Please design the front pane of a hand-held quiz toy. A lit face must show through it, and the parts behind must not show when the light is off.

Datum: the body's seam plane, with heights from the body's zero and offsets from its middle. The pane closes an opening in a 1.8 mm ABS shell, 49 mm wide, from height 42.4 to 102.6, with two lobes at the top, and continues the shell's curve. The light box behind offers flat seats 22.2 mm ahead of the seam at (±20.3, 51.6) and (±23, 57), and 16.8 mm ahead at (±5.6, 100.4). Shell posts, 4.4 mm thick, stand at (±13.8, 104.5), and one of 4.2 mm at (0, 101.6). From height 79 to 99.5 the ears leave no room behind the shell's edge. Below, a sliding selector bar with its top at 42.2 must be kept from lifting. Its lever comes out through a notch in the shell, 12 mm wide, which runs up into the opening's lower edge. The greased bar stands behind the notch, whose sill slopes outward to shed drips.

A thumb pushes with 50 N. Splashes must stay outside. 100,000 a year.

The pane must be clear enough for LEDs, dark when unlit, and tough under a thumb. Smoked polycarbonate, injection moulded, does all three.

It goes in from inside. The pane is 1.6 mm thick and fills the opening with a 0.15 mm gap. A flange about 1 mm thick reaches 1.2 mm under the shell's wall, so it cannot be pulled out, and glue there keeps splashes outside. Beside the ears the flange is left off, and the pane is glued by its edge. It is also notched round the three posts. Over the lever's notch there is no wall to glue to, so 12 mm of the lower edge stays unsealed, and there the pane does not keep splashes outside. The notch's sill sheds what runs down the pane, but a splash straight at the notch is held back only by the greased bar, and some can seep past it. What lies behind the notch must therefore stand drips or be kept clear of them.

An inward push would peel that glue, so six studs, 3.8 mm thick at their ends, run back to the seats. If they shared 50 N evenly, each would carry 8 N, or 0.7 MPa.

A rail 24 mm wide along the lower edge sits about 0.2 mm over the selector bar and holds it down, which saves a separate keeper.

CAD program (CadQuery, mm):

```python
"""Face window."""

import math
import cadquery as cq

FRONT, REAR = -1, 1
BOTH = (-1, 1)
WALL = 1.8
DRAFT = 0.6
SEAM_DRAFT = 0.035  # slope of the skin where it leaves the seam
FIT = 0.1  # between pieces that lie on each other
PLAY = 0.25  # round pieces that slide
EGG_BOTTOM, EGG_WIDEST, EGG_TOP = 5, 49.5, 116.5
EGG_REACH = {FRONT: (40, 2.45, 1.95), REAR: (41.5, 3.05, 1.92)}  # from the seam; fullness below and above the widest line
EGG_HALF_WIDTH = (35, 2.8, 1.95)
UPPER_SCREW, LOWER_SCREW = (13.8, 104.5), (21.5, 19.7)  # y, z
SHELL_SCREWS = [(s * y, z) for y, z in (UPPER_SCREW, LOWER_SCREW) for s in BOTH]
SHELL_POST_D = 4.4
WINDOW = [(0, 42.4), (6, 42.8), (10.5, 43.9), (15.6, 46.4), (19, 49.5), (22, 54), (23.8, 59.4), (24.5, 66), (24.1, 74), (22.4, 82.4), (19.7, 91),
          (16.5, 97.6), (13.3, 101.5), (10.8, 102.6), (8.3, 102.3), (5.8, 100.9), (3, 99.2), (0, 98.4)]
WINDOW_T = 1.6
WINDOW_GAP = 0.15
WINDOW_TABS = [(s * y, z) for y, z in ((23, 57), (5.6, 100.4), (20.3, 51.6)) for s in BOTH]
WINDOW_TAB_D = 3.8
WINDOW_LAP, WINDOW_LAP_T = 1.2, 1.1  # the window is glued on a flange under the wall, but not over the selector lever's notch
WINDOW_BUTT_Y, WINDOW_BUTT_Z = 22, (79, 99.5)  # beside the ears it is glued by its edge
EAR_SILL_X = 14.7
ARM_SEAT_Y = 33.6  # a flat on the shells under each arm
GUIDE_PLAY = 0.15
LEVER_BAR_Z = (39.15, 42.2)
SHELF_T = 1.2
RAIL_W = 24
RAIL_Z = LEVER_BAR_Z[1] + GUIDE_PLAY
CEMENT = 0.05  # room for solvent cement or glue
MAIN_X = -27
SWITCH_H = 4.5
FACE_X = -20.2
FACE_Z = 68
BAFFLE_ARM_T = 2
BAFFLE_POSTS = [*((FACE_X - BAFFLE_ARM_T, s * 22.3, 47.5) for s in BOTH), (-16.8, 0, 101.6)]


def slope(degrees):
    return math.tan(math.radians(degrees))


def post(start, end, d):
    """A round post or hole that is d across at its start and widens towards its end."""
    way = cq.Vector(end) - cq.Vector(start)
    return cq.Solid.makeCone(d / 2, d / 2 + way.Length * slope(DRAFT), way.Length, cq.Vector(start), way)


def rib(x0, x1, y, z, w, h, draft=DRAFT):
    """A rib or pocket along X that is w by h at x0 and widens towards x1."""
    grow = 2 * abs(x1 - x0) * slope(draft)
    return (
        cq.Workplane("YZ", origin=(x0, y, z))
        .rect(w, h)
        .workplane(offset=x1 - x0)
        .rect(w + grow, h + grow)
        .loft(ruled=True)
        .val()
    )


def mirrored(half):
    """A whole outline from its right half, which runs from the bottom up."""
    return [*half, *((-a, b) for a, b in reversed(half) if a)]


def contour(half, grow, x):
    """A smooth symmetric outline, grown all round."""
    points = [cq.Vector(0, y, z) for y, z in mirrored(half)]
    ways = [((points[(k + 1) % len(points)] - p).normalized() + (p - points[k - 1]).normalized()).normalized() for k, p in enumerate(points)]
    run = [0.0]
    for a, b in zip(points, [*points[1:], points[0]]):
        run.append(run[-1] + (b - a).Length)
    grown = [p + cq.Vector(x, w.z * grow, -w.y * grow) for p, w in zip(points, ways)]
    return cq.Wire.assembleEdges([cq.Edge.makeSpline(grown, periodic=True, parameters=run)])


def prism(half, grow, x0, x1, draft=0):
    """Such an outline drawn along X; with draft it widens towards x1."""
    flare = abs(x1 - x0) * slope(draft) / 2
    return cq.Solid.makeLoft([contour(half, grow - flare, x0), contour(half, grow + flare, x1)], True)


def ring(z, reach, half, fullness, side, count):
    """A level section of the skin. Its widest line lies just past the seam, which gives the shell its draft."""
    shift = SEAM_DRAFT ** (1 / (fullness - 1))
    a, b = reach / (1 - shift), half / (1 - shift**fullness) ** (1 / fullness)
    points = []
    for k in range(count):
        c, s = -math.cos(2 * math.pi * k / count), math.sin(2 * math.pi * k / count)
        r = (abs(c) ** fullness + abs(s) ** fullness) ** (-1 / fullness)
        points.append(cq.Vector(side * a * (r * c - shift), side * b * r * s, z))
    return cq.Wire.assembleEdges([cq.Edge.makeSpline(points, periodic=True, parameters=[float(k) for k in range(count + 1)])])


def egg_size(size, z, inset=0):
    """The egg's reach or half width at a height."""
    upper = z > EGG_WIDEST
    rise = abs(z - EGG_WIDEST) / ((EGG_TOP - EGG_WIDEST if upper else EGG_WIDEST - EGG_BOTTOM) - inset)
    return (size[0] - inset) * (1 - rise ** size[1 + upper]) ** (1 / size[1 + upper])


def egg_levels(inset):
    """Heights at even steps along the egg's outline."""
    levels = []
    for angle in range(-84, 85, 8):
        n = EGG_HALF_WIDTH[1 + (angle > 0)]
        c, s = math.cos(math.radians(angle)), abs(math.sin(math.radians(angle)))
        end = EGG_TOP - inset if angle > 0 else EGG_BOTTOM + inset
        levels.append(EGG_WIDEST + (end - EGG_WIDEST) * s / (c**n + s**n) ** (1 / n))
    return levels


def egg(side, inset=0):
    """The egg as it is on one side of the seam, inset under its skin."""
    return cq.Solid.makeLoft([ring(z, egg_size(EGG_REACH[side], z, inset), egg_size(EGG_HALF_WIDTH, z, inset), 2, side, 12) for z in egg_levels(inset)])


def half_egg(side, inset=0):
    """The egg on one side of the seam, with the flats for the arms."""
    corners = [(side * x, s * (ARM_SEAT_Y - inset - x * slope(1))) for x, s in ((0, -1), (60, -1), (60, 1), (0, 1))]
    return cq.Workplane(obj=egg(side, inset)).intersect(cq.Workplane("XY").polyline(corners).close().extrude(130))


def window_studs():
    """Studs that reach from under the wall back to the baffle, which holds them"""
    low, high = BAFFLE_POSTS[0][0], BAFFLE_POSTS[2][0]
    return cq.Compound.makeCompound([post((high if z > FACE_Z else low, y, z), (-40, y, z), WINDOW_TAB_D) for y, z in WINDOW_TABS])


def window_rail():
    return rib(MAIN_X - SWITCH_H - PLAY, -42, 0, RAIL_Z + SHELF_T / 2, RAIL_W, SHELF_T - FIT)


def window_butt():
    low, high = WINDOW_BUTT_Z
    return cq.Compound.makeCompound([rib(-46, 0, s * WINDOW_BUTT_Y, (low + high) / 2, WINDOW_BUTT_Y, high - low) for s in BOTH])


def window_flange():
    """The outline of flange, studs and rail along X. The flange is notched round the posts, and ends at the rail"""
    posts = [post((0, y, z), (-46, y, z), SHELL_POST_D + 2 * FIT) for y, z in [*SHELL_SCREWS[:2], BAFFLE_POSTS[2][1:]]]
    flange = prism(WINDOW, WINDOW_LAP, -45, -EAR_SILL_X - PLAY, 1).cut(*posts, *window_butt(), rib(-46, 0, 0, RAIL_Z - 1.7, RAIL_W + 2, 4, 0))
    return flange.fuse(*window_studs(), window_rail())


room = (
    cq.Workplane(obj=prism(WINDOW, -WINDOW_LAP - WINDOW_GAP, -46, -10, 1))
    .union(cq.Workplane("XY").newObject(list(window_butt())))
    .intersect(half_egg(FRONT, WINDOW_T))
    .union(half_egg(FRONT, WALL + WINDOW_LAP_T))
    .cut(cq.Workplane("XY").newObject([*window_studs(), window_rail()]))
)
window = (
    cq.Workplane(obj=prism(WINDOW, -WINDOW_GAP, -45, -14, 1))
    .intersect(half_egg(FRONT))
    .union(cq.Workplane(obj=window_flange()).intersect(half_egg(FRONT, WALL + CEMENT)))
    .cut(room)
)

result = window
```
